This shaft drives the chain floor that pushes a bale through a straw bedding machine. Distances are from the machine's centre line, positive toward the gearbox. Two flange bearings of 40 mm bore have their balls at ±665, and the far one's inner ring ends at -701. Two sprocket hubs, 40 mm bore and 70 mm long, are centred at ±490, with the chains pulling at ±500. A hollow-shaft gearbox, 40 mm bore, covers 715 to 825. All of these slide on from the ends, and hubs and gearbox have keyways for 12 x 8 keys. The peak torque is 1,000 Nm, shared by both sprockets at a radius of 104.5 mm, at 5 rpm and in both directions. At that peak the gearbox's torque arm also pushes the shaft with 6.4 kN at 770, in the worse direction of turning against the chains' pull. We build 25 machines a year for dusty barns.

Every bore is 40 mm, so one plain diameter runs right through. I saw bright C45 bar of 40 mm to 1,534 mm, from -704 to 830, and only mill key seats into it. No turned steps are needed, since the bearings and hubs can be held by their own screws.

Each chain pulls with 4.8 kN, 165 mm from its bearing, which is 0.79 kNm. The gearbox's push adds 0.59 kNm at the nearer sprocket. Bending there gives 219 MPa and torsion 80 MPa, together about 260 MPa on the full section. Counting only the 35 mm left under a key seat, it is about 390 MPa, close to the yield of bright C45, so the peak torque must not be raised.

The seats are 12 mm wide and 5 mm deep, all in one line. Those under the hubs are 63 mm long. The gearbox takes the whole torque, so its seat is 100 mm long, and the key's side then bears about 190 MPa.

The model, in build123d:

```python
"""Floor shaft."""

from build123d import *

SIDES = NEAR, FAR = -1, 1
KEYS = {18: (6, 6, 3.5), 25: (8, 7, 4), 32: (10, 8, 5), 40: (12, 8, 5)}  # DIN 6885, by shaft: width, height, depth in the shaft
SHAFT_D = 40
CHAIN_Y = 500
FLOOR_SHAFT = (-704, 830)
IDLER_HALF = 640
GEARBOX_KEY = 100
LONG_KEY = 63
HUB_L = 70
SPROCKET_AT = 45
GEARBOX_W = 110
CHEEK_Y = 650
ROTOR_HALF = 704
SPACER_L = 65


def slot(start, end, width):
    with BuildSketch() as shape:
        SlotCenterPoint(((start[0] + end[0]) / 2, (start[1] + end[1]) / 2), end, width)
    return shape.sketch


def outline(points, radius=0):
    """A polygon, with its corners rounded."""
    if sum(a[0] * b[1] - a[1] * b[0] for a, b in zip(points, points[1:] + points[:1])) < 0:
        points = points[::-1]
    with BuildSketch() as shape:
        Polygon(*points, align=None)
        if radius:
            fillet(shape.vertices(), radius)
    return shape.sketch


def turned(profile, mode=Mode.ADD):
    """Revolves (radius, z) points about z."""
    revolve(Plane.XZ * outline(profile), Axis.Z, mode=mode)


def key_outline(shaft, z, length):
    """A key's outline on the floor of its seat, in a shaft on z."""
    width, _, depth = KEYS[shaft]
    return Plane.YZ.offset(shaft / 2 - depth) * slot((0, z - (length - width) / 2), (0, z + (length - width) / 2), width)


def closed(profile):
    return [(0, profile[0][1]), *profile, (0, profile[-1][1])]


def bar_profile(diameter, start, end, edge=1):
    return [(diameter / 2 - edge, start), (diameter / 2, start + edge), (diameter / 2, end - edge), (diameter / 2 - edge, end)]


GEARBOX_Y = -CHEEK_Y - SPACER_L
HUB_KEYS = [(s * (CHAIN_Y - SPROCKET_AT + HUB_L / 2), LONG_KEY) for s in SIDES]
FLOOR_KEYS = HUB_KEYS + [(GEARBOX_W / 2 - GEARBOX_Y, GEARBOX_KEY)]  # along z, which points to the gearbox
FLOOR_BAR, IDLER_BAR, ROTOR_BAR = (bar_profile(SHAFT_D, *ends, 0.5) for ends in (FLOOR_SHAFT, (-IDLER_HALF, IDLER_HALF), (-ROTOR_HALF, ROTOR_HALF)))
profile = FLOOR_BAR
keys = FLOOR_KEYS

with BuildPart() as p:
    turned(closed(profile))
    for z, length in keys:
        extrude(key_outline(SHAFT_D, z, length), 10, mode=Mode.SUBTRACT)

result = p.part
```
